Please design the shaft that takes a motor rotor's torque into a planetary stage: 2.44 N m at peak, 1.0 N m continuous at 3,510 rpm.

The stage has a fixed 96-tooth ring and must give 9:1. Three planets of 42 teeth, module 0.5, 20°, profile shift -0.5, run 13.5 mm from the axis, at z 8.9–15.9 (z rearward). Each mesh carries 272 N at peak.

At the front, a ball bearing of 4 mm bore lies at z 3.3–8.3; the shaft must slide in it, with 0.1 mm of end play. At the rear, the rotor's aluminium hub has a 4.80 mm bore from its front face at z 16.8 to z 25.9. The shaft must run true in it and never slip.

The gears are greased. Our shop cannot grind tooth flanks. 1,500 a year.

Nine to one with a 96-tooth ring means 12 teeth. So few would be undercut, so the sun has a shift of +0.5, which balances the planets' shift and keeps the centre distance at 13.5 mm.

With 272 N on a 7 mm face the flanks see about 1,370 MPa at peak. That calls for a case-hardened steel, 16MnCr5, hobbed and hardened; the teeth stay unground.

The shoulder in front of the teeth is 5.2 mm, just under their 5.25 mm root, so the hob runs out freely. The nose is 3.98 mm, to slide in its bearing.

Two jobs in the hub get two surfaces. The ground shank, 4.82 mm, enters first and centres the shaft by a light press. A straight knurl of 4.88 mm behind the teeth then cuts in and takes the torque. Twisting stress in a 4.8 mm section is 112 MPa. Both journals are ground in one holding, so that the teeth's ends run on one axis.

The part in FreeCAD (millimetres):

```python
"""Sun shaft. Its ground shank centres it in the rotor's hub, at any angle, before the straight knurl behind the teeth cuts in and takes the torque.

The teeth of sun and planets stay as hobbed and hardened, where grinding them is usual"""

import math
import FreeCAD as App
import Part
from FreeCAD import Vector

LEAD_IN = 0.3
SEAT_PLAY = 0.02
SHANK_PRESS = 0.02
KNURL_PRESS = 0.08
OUTPUT_BEARING = (40, 51, 5)
NOSE_BEARING = (4, 13, 5)
NOSE_D = NOSE_BEARING[0] - SEAT_PLAY
NEEDLES = (4, 7, 7)
WASHER_T = 0.3
END_PLAY = 0.1
Z_BEARING = 3
Z_BEARING_END = Z_BEARING + OUTPUT_BEARING[2]
MODULE, PRESSURE_ANGLE, SHIFT = 0.5, 20, 0.5
TOOTH_THINNING = 0.012
SUN_TEETH = 12
SUN_TIP_D = MODULE * (SUN_TEETH + 2 + 2 * SHIFT)
PLANET_W, FLOAT = NEEDLES[2], 0.1
Z_GEARS = Z_BEARING_END + 0.5
Z_TEETH = Z_GEARS + WASHER_T
Z_PLANET = Z_TEETH + FLOAT
Z_RING_END = Z_PLANET + PLANET_W + FLOAT
Z_NOSE_BEARING = Z_GEARS - NOSE_BEARING[2] - 0.2
Z_CAGE = Z_RING_END + WASHER_T
Z_HUB = Z_CAGE + 0.5
SUN_SHOULDER_D, SHANK_D, SHANK_LEAD, Z_KNURL_END, Z_SUN_END = 5.2, 4.8, 0.5, 20, 24


def polar(r, angle):
    return Vector(r * math.cos(math.radians(angle)), r * math.sin(math.radians(angle)), 0)


def chamfered(corners):
    """The points of an outline whose corners are (r, z) or (r, z, chamfer)."""
    points = []
    for k, (r, z, *c) in enumerate(corners):
        for other in (corners[k - 1], corners[(k + 1) % len(corners)]) if c else ():
            share = c[0] / math.hypot(other[0] - r, other[1] - z)
            points.append((r + (other[0] - r) * share, z + (other[1] - z) * share))
        if not c:
            points.append((r, z))
    return points


def half_section(corners):
    points = [Vector(r, 0, z) for r, z in chamfered(corners)]
    return Part.Face(Part.makePolygon(points + points[:1]))


def flank(teeth, shift, thinning, r_from, r_to, count):
    """Points (radius, angle from the tooth's middle) up an involute flank."""
    alpha, pitch_r = math.radians(PRESSURE_ANGLE), MODULE * teeth / 2
    base_r = pitch_r * math.cos(alpha)
    half = (MODULE * (math.pi / 2 + 2 * shift * math.tan(alpha)) - thinning) / 2 / pitch_r + math.tan(alpha) - alpha
    first, last = (math.sqrt(max((r / base_r) ** 2 - 1, 0)) for r in (r_from, r_to))
    rolls = [first + (last - first) * k / (count - 1) for k in range(count)]
    return [(base_r * math.hypot(1, t), math.degrees(half - t + math.atan(t))) for t in rolls]


def spline(points):
    curve = Part.BSplineCurve()
    curve.interpolate(points)
    return curve.toShape()


def toothed(teeth, side, root_r):
    """A wheel's outline from one flank; the first tooth stands at the angle 0."""
    pitch, foot = 360 / teeth, side[0][1]
    edges = []
    for a in (k * pitch for k in range(teeth)):
        rise = [polar(r, a - t) for r, t in side]
        fall = [polar(r, a + t) for r, t in reversed(side)]
        root = polar(root_r, a + foot)
        edges += [
            Part.makeLine(polar(root_r, a - foot), rise[0]),
            spline(rise),
            Part.makeLine(rise[-1], fall[0]),
            spline(fall),
            Part.makeLine(fall[-1], root),
            Part.makeLine(root, polar(root_r, a + pitch - foot)),
        ]
    return Part.Face(Part.Wire(edges))


def spur(teeth, shift):
    root_r, tip_r = MODULE * (teeth / 2 + shift - 1.25), MODULE * (teeth / 2 + shift + 1)
    return toothed(teeth, flank(teeth, shift, TOOTH_THINNING, root_r, tip_r, 6), root_r)


Z_SUN_SHOULDER, PILOT_SHANK_D, KNURL_D = Z_NOSE_BEARING + NOSE_BEARING[2] + END_PLAY, SHANK_D + SHANK_PRESS, SHANK_D + KNURL_PRESS
SUN_SECTION = [
    (0, Z_NOSE_BEARING), (NOSE_D / 2, Z_NOSE_BEARING, LEAD_IN), (NOSE_D / 2, Z_SUN_SHOULDER), (SUN_SHOULDER_D / 2, Z_SUN_SHOULDER),
    (SUN_SHOULDER_D / 2, Z_TEETH), (KNURL_D / 2, Z_TEETH), (KNURL_D / 2, Z_KNURL_END),
    (PILOT_SHANK_D / 2, Z_KNURL_END), (PILOT_SHANK_D / 2, Z_SUN_END, SHANK_LEAD), (0, Z_SUN_END)]

shaft = half_section(SUN_SECTION).revolve(Vector(0, 0, 0), Vector(0, 0, 1), 360)

teeth_l = Z_HUB - Z_TEETH
gear = spur(SUN_TEETH, SHIFT).extrude(Vector(0, 0, teeth_l))
gear.translate(Vector(0, 0, Z_TEETH))

# 45 degree lead-in on the teeth, the cone's seam turned into a tooth gap
lead_r = SUN_TIP_D / 2 - LEAD_IN
lead = Part.makeCone(lead_r, lead_r + teeth_l, teeth_l, Vector(0, 0, Z_TEETH))
lead.rotate(Vector(0, 0, 0), Vector(0, 0, 1), 180 / SUN_TEETH)

result = shaft.fuse(gear.common(lead)).removeSplitter()
Part.show(result)
```
